We need a mounting face on the robot's mast for the beam that carries its shoulders and chest. The mast is a square aluminium tube, 60 x 60 x 3 mm, with corners of 4.5 mm radius.

Datum is the mast's centreline at the beam's mid-height. The beam's back is flat, 3 mm thick and 112 mm high, and it lies 12 mm in front of the mast's face. It has four holes for M6 screws, 12 mm to each side and 36 mm above and below the datum. The screws go in from the front, and nobody can reach inside the mast.

Someone may push a shoulder forward or back with 150 N, 300 mm out from the centreline. The joint comes apart for repairs, but your part stays on the mast. Twenty a year.

A 3 mm tube wall is too thin for M6 threads that get used again, and nuts can't be held inside. So a block of 6061-T6 fills the 12 mm gap, is welded to the mast, and carries the threads itself.

The push makes 150 × 0.3 = 45 N m about the mast. Across screws 24 mm apart that is 1,875 N, or about 940 N in each of two screws. An M6 x 12 screw through the 3 mm beam holds in 9 mm of thread, one and a half diameters, which is ample for that.

The pad is 44 mm wide, inside the tube's 51 mm flat, so a weld bead has a ledge on both sides. At 110 mm it backs almost the whole height of the beam. Its outline is laser-cut from 12 mm plate with 5 mm corners. The four holes, which the model shows at the thread's full 6 mm, are left out of the laser's drawing, then drilled 5 mm and tapped M6.

The model, in build123d:

```python
"""Mast pad. z = 0 is the face that is welded to the mast, 30 mm in front of the mast's centreline; z points forward and y up."""

import functools
from build123d import *

PAD, PAD_HOLES = (44, 110, 12), (12, 36)
SIDES = (1, -1)


def grid(x, y, at=(0, 0)):
    """The four corners of a pattern, x and y to each side of its middle."""
    return [(at[0] + i * x, at[1] + j * y) for j in SIDES for i in SIDES]


def holes(sizes):
    """The circles (diameter, places) to be cut out of a sketch."""
    with BuildSketch(mode=Mode.PRIVATE) as cut:
        for d, places in sizes:
            with Locations(*places):
                Circle(d / 2)
    return cut.sketch


@functools.cache
def make_mast_pad():
    with BuildPart() as pad:
        with BuildSketch():
            RectangleRounded(*PAD[:2], 5)
            add(holes([(6, grid(*PAD_HOLES))]), mode=Mode.SUBTRACT)
        extrude(amount=PAD[2])
    return pad.part


result = make_mast_pad()
```
